- Slides in a 12 H7 channel and pulls a fixture's stud down. One piece must fit four places, two of them upside down.
- Datum: on its axis where it meets its mirrored twin when released; Z runs toward the stud.
- Stud: vertical, in a 16 mm bore centred at Z 26. Groove 3 mm deep; its 45 degree lower flank ends 3.2 ±0.5 mm below the rod's axis.
- Released, the rod may drift 0.35 mm and must stay out of the bore. Stroke 3.5 mm.
- Wedge: enters from one side at Z 0, with 45 degree flats and a 4 mm tip. The tip starts 3.9 mm from the axis and ends 0.4 mm short of it.
- Spring: 4.5 mm in diameter, joining the twins by hooks over 1.5 x 8 mm pins 22 mm apart.
- Loads: 5.7 kN clamping; 14.7 kN stud lift, pushing the rod back as hard.
- 6,000 a year.

The nose is hollowed to an 8 mm radius to wrap the stud, with its middle at Z 17.5, 0.5 mm outside the bore. Its horns stand 1.5 mm forward and still clear the bore by 0.1 mm after the drift. A land 2.4 mm high puts the bite at 2 ±0.5 mm. There are 45 degree ramps above and below it, so the rod works either way up.

A 45 degree heel takes the wedge. The spring lies in an open slot 5 mm wide on the far side, centred 2.5 mm off the axis, which clears the wedge's tip by 0.65 mm. The slot runs 3.5 mm past the pin's axis, so the hook can pass behind the pin.

Between heel and nose the section is smallest at the pin hole, about 75 mm²: 14,700 / 75 = 196 MPa before bending.

Nose and heel slide under high pressure, hence 100Cr6: turned, milled, drilled soft, hardened, then ground, to 11.97 mm and on the heel's flat.

The model, in OpenSCAD:

```openscad
// Clamping rod. The nose has a ramp above and below, so that one piece serves all four corners.

$fn = 96;

GRID = 52;
STUD_D = 16;
CHANNEL_D = 12;  // H7
ROD_D = CHANNEL_D - 0.03;  // a close fit: the channel guides the rod
ROD_EDGE = 0.5;
CROSS_L = 13;  // length of the cross rod, which pushes the wedge
CROSS_X = 0.1;  // its inner end, released, from the middle between the studs
WEDGE_L = 9;
WEDGE_TIP = 4;
WEDGE_X = CROSS_X + CROSS_L;  // its back, released
HEEL = GRID / 2 - WEDGE_X - WEDGE_L - WEDGE_TIP / 2;  // a clamping rod's flat meets its inner end this far from its axis
CLAMP_L = (GRID - STUD_D) / 2 - 0.5;  // to the middle of the hollow; released, it is clear of the stud bore however the pair floats
NOSE_R = STUD_D / 2;
NOSE_H = 2.4;  // the land between the ramps
HORN = 1.5;  // how far its two ends stand forward
SLOT_W = 5;
SLOT_R = 1.5;
SLOT_X = 2.5;  // off the rod's axis, clear of the wedge's tip
PIN_Y = 11;
SLOT_L = PIN_Y + 1;  // to the centre of the slot's round end, which leaves a hook room to pass behind its pin
PIN_D = 1.5;

// A chamfered rod standing on z = 0.
module rod(d, length, edge) {
    rotate_extrude()
        polygon([
            [0, 0], [d / 2 - edge, 0], [d / 2, edge],
            [d / 2, length - edge], [d / 2 - edge, length], [0, length]
        ]);
}

// All that lies before the heel's flat.
module heel_cut() {
    size = 4 * ROD_D;
    translate([-HEEL, 0, 0])
        rotate([0, -135, 0])
            translate([-size / 2, -size / 2, 0])
                cube(size);
}

// The hollow of the nose, with a ramp on either side of its land.
module nose_cut() {
    half = [
        [NOSE_R, NOSE_H / 2],
        [NOSE_R + ROD_D / 2, NOSE_H / 2 + ROD_D / 2],
        [0, NOSE_H / 2 + ROD_D / 2]
    ];
    translate([0, 0, CLAMP_L + NOSE_R])
        rotate([90, 0, 0])
            rotate_extrude()
                polygon(concat(half, [for (i = [2:-1:0]) [half[i][0], -half[i][1]]]));
}

// A round end of the slot, along x, with its floor's edge rounded.
module slot_end() {
    rotate([0, 90, 0])
        rotate_extrude()
            intersection() {
                offset(r = SLOT_R) offset(delta = -SLOT_R)
                    translate([-SLOT_W / 2, 0])
                        square([SLOT_W, ROD_D]);
                square(ROD_D);
            }
}

module slot_cut() {
    translate([SLOT_X - SLOT_W / 2, 0, 0])
        hull()
            for (z = [0, SLOT_L])
                translate([0, 0, z])
                    slot_end();
}

difference() {
    rod(ROD_D, CLAMP_L + HORN, ROD_EDGE);
    heel_cut();
    nose_cut();
    slot_cut();
    translate([SLOT_X, 0, PIN_Y])
        rotate([90, 0, 0])
            cylinder(d = PIN_D, h = 2 * ROD_D, center = true);
}
```
